Design the mount that carries a small servo motor in a robot's wrist and lets a fitter tension its belt. 300 a year.

Datum: the motor's nominal axis, on a milled seat. The seat is sunk 4 mm into the cast floor, 158 along the belt by 168 across and centred on the datum, with corners of 30; toward the driven pulley it is open. The seat has four M8 threads at ±42 mm along the belt and ±68 mm across it. Between them is an opening, 138 along by 108 across, through which the motor hangs below the seat; it reaches 79 from the datum toward the bay's round end and 59 the other way. The bay above ends in a half circle of 107 mm radius about the datum.

The motor has a 100 mm square flange, a 95 mm pilot 3 mm high, and four 9 mm holes on a 115 circle. It must shift 3 mm either way along the belt. The belt runs 50 mm above the seat and pulls with about 900 N. The bay is closed and dry.

A flat plate does it: S235, 10 mm thick, 150 by 164, zinc-plated. Square corners would reach 111 mm from the axis and hit the half-round bay, so they are rounded by 30. The corner then reaches 99, which leaves room for the shift. The sunk seat is closer: it leaves the plate 2 mm at each side and 4 at the end, of which the shift takes 3.

The motor's pilot sits in a 95 mm bore. Its four M8 screws come up from below, into threads cut right through the plate.

Four slots, 15 by 9, lie over the seat's threads and let the plate move 3 mm each way. Friction holds the setting: four M8 screws at some 18 kN each and a coefficient of 0.12 give 8.6 kN against the belt's 0.9. Each needs a 16 mm washer: beside the slot a bare head would bear on only some 26 mm² and sink in. So I leave out a tensioning screw. The price is that the fitter must lever the motor back with a bar while he reads a belt meter. The motor's brake holds the wrist only through this belt, so he must take off the tool's load and prop the wrist before he loosens the four screws.

The part in build123d (millimetres):

```python
"""Motor slide."""

import math
from dataclasses import dataclass
from build123d import *

STOCK = 4
GROOVE_H = 2.4
PITCH = {3: 0.5, 4: 0.7, 5: 0.8, 6: 1, 8: 1.25, 10: 1.5, 12: 1.75, 16: 2, 20: 2.5}
CLEAR = {3: 3.4, 4: 4.5, 5: 5.5, 6: 6.6, 8: 9, 10: 11, 12: 13.5, 16: 17.5}
POINT, JIG_POINT = (math.tan(math.radians(90 - angle / 2)) for angle in (140, 118))  # height of a drill's point, per mm of radius: on the mill, and in a jig


@dataclass(frozen=True)
class Ring:
    """A ring of screws. It is symmetric about its first axis, on which a dowel may stand."""
    d: float
    size: int
    count: int
    angles: tuple = ()

    @property
    def points(self):
        return [polar(self.d / 2, a) for a in self.angles or [(k + 0.5) * 360 / self.count for k in range(self.count)]]

    @property
    def dowel(self):
        return [(-self.d / 2, 0)]


@dataclass(frozen=True)
class Motor:
    """A servo motor with brake and encoder, measured from its flange face. centre: the DIN 332 thread in its shaft's end."""
    frame: float
    length: float
    cap: float
    flange: float
    pilot: float
    pilot_length: float
    ring: Ring
    shaft: float
    shaft_length: float
    centre: int
    sockets: tuple

    recess = property(lambda m: m.pilot_length + GROOVE_H)  # with an O-ring under the pilot
    journal = property(lambda m: m.shaft + 6)
    shoulder = property(lambda m: m.pilot_length + 1)  # where the journal ends


WRIST_MOTOR = Motor(100, 200, 30, 10, 95, 3, Ring(115, 8, 4), 19, 55, 6, ((50, -13, 180), (50, 13, 180)))
SLIDE_T = 10
SLIDE_SIZE = (150, 164)
SLIDE_BOLTS = [(x, z) for x in (-42, 42) for z in (-68, 68)]


def top(z, x=0, y=0, turn=0):
    return Plane((x, y, z), (*polar(1, turn), 0), (0, 0, 1))


def polar(r, angle):
    return r * math.cos(math.radians(angle)), r * math.sin(math.radians(angle))


def box(x0, x1, y0, y1, r=0):
    return [(x0, y0, r), (x1, y0, r), (x1, y1, r), (x0, y1, r)]


def oblong(w, h, r=0, x=0, y=0):
    return box(x - w / 2, x + w / 2, y - h / 2, y + h / 2, r)


def corners(points):
    """Each corner with the ways to its neighbours, and its radius."""
    spots = [Vector(*p[:2]) for p in points]
    for k, (p, spot) in enumerate(zip(points, spots)):
        yield spot, (spots[k - 1] - spot).normalized(), (spots[(k + 1) % len(spots)] - spot).normalized(), p[2] if len(p) > 2 else 0


def outline(points):
    runs = []
    for spot, a, b, r in corners(points):
        half = math.radians(a.get_angle(b)) / 2
        runs.append((spot + a * (r / math.tan(half)), spot + (a + b).normalized() * (r / math.sin(half) - r), spot + b * (r / math.tan(half)), r))
    edges = []
    for (start, middle, end, r), after in zip(runs, [*runs[1:], runs[0]]):
        if r:
            edges.append(Edge.make_three_point_arc(start, middle, end))
        if (after[0] - end).length > 1e-5:
            edges.append(Edge.make_line(end, after[0]))
    return Face(Wire(edges))


def spin(at, points, mode=Mode.ADD):
    """Revolves an outline of (radius, height) about the plane's normal."""
    section = Plane(at.origin, at.x_dir, at.x_dir.cross(at.z_dir)) * outline(points)
    return revolve(section, Axis(at.origin, at.z_dir), mode=mode)


def prism(at, points, low, high, mode=Mode.ADD):
    return extrude(at.offset(low) * outline(points), high - low, dir=at.z_dir, mode=mode)


@dataclass
class Seat:
    """A round recess, cut down to its plane. core: the hole that is already there; boss: what is left standing; lead: its chamfer; cast: wall and floor have only their stock;
    ground: an H7 seat for a bought unit that is too large for the boring head."""
    name: str
    at: Plane
    d: float
    height: float = STOCK
    core: float = 0
    boss: float = 0
    lead: float = 0
    cast: bool = False
    ground: bool = False

    def tools(self):
        r, b, h, c = self.d / 2, self.boss / 2, self.height, self.lead
        wall = [(r, h - c), (r + c, h)] if c and not b else [(r, h)]
        boss = [(b - c, h), (b, h - c)] if c and b else [(b, h)]
        return [spin(self.at, [(b, 0), (r, 0), *wall, *boss], Mode.PRIVATE)]


@dataclass
class Holes:
    """Holes under a plane: "drill", "tap" or "ream". sink: a counterbore's diameter and depth; cone: a countersink; jig: drilled in a jig; fine: a pitch that isn't the coarse one."""
    name: str
    at: Plane
    points: list
    kind: str
    d: float
    depth: float
    blind: bool = True
    sink: tuple = ()
    cone: float = 0
    jig: bool = False
    fine: float = 0

    pitch = property(lambda h: h.fine or PITCH[h.d])

    @property
    def drill(self):
        return round(self.d - self.pitch, 1) if self.kind == "tap" else self.d - (0.1 if self.jig else 0.2) * (self.kind == "ream")

    @property
    def drill_depth(self):
        return self.depth + (2 * self.pitch if self.kind == "tap" else 2 * (self.kind == "ream" and not self.jig))

    def tools(self):
        r, pilot = self.d / 2, self.drill / 2
        over = 0.5 * self.jig
        mouth = [(self.sink[0] / 2, 0), (self.sink[0] / 2, -self.sink[1]), (r, -self.sink[1])] if self.sink else [(r, over)]
        if self.cone:
            mouth = [(self.cone / 2 + over, over), (mouth[0][0], mouth[0][0] - self.cone / 2), *mouth[1:]]
        floor = [(0, -self.depth)]
        if self.blind:
            floor = [(pilot, -z) for z in sorted({self.depth, self.drill_depth}) if pilot < r] + [(0, -self.drill_depth - (JIG_POINT if self.jig else POINT) * pilot)]
        tool = spin(Plane.XY, [(0, mouth[0][1]), *mouth, (r, -self.depth), *floor], Mode.PRIVATE)
        return [self.at.location * Pos(*p) * tool for p in self.points]


def tapped(name, at, ring, depth, **more):
    return Holes(name, at, ring.points, "tap", ring.size, depth, **more)


def machine(cuts):
    add([tool for cut in cuts for tool in cut.tools()], mode=Mode.SUBTRACT)


def slide_cuts():
    return [Seat("pilot bore", top(-0.5), WRIST_MOTOR.pilot, SLIDE_T + 0.5, WRIST_MOTOR.pilot - 4, lead=0.5), tapped("motor screws", top(SLIDE_T), WRIST_MOTOR.ring, SLIDE_T, blind=False, jig=True)]


def slide_slots():
    return [oblong(15, CLEAR[8], CLEAR[8] / 2, *p) for p in SLIDE_BOLTS]


with BuildPart() as part:
    prism(Plane.XY, oblong(*SLIDE_SIZE, 30), 0, SLIDE_T)
    for slot in slide_slots():
        prism(Plane.XY, slot, 0, SLIDE_T, Mode.SUBTRACT)
    machine(slide_cuts())

result = part.part
```
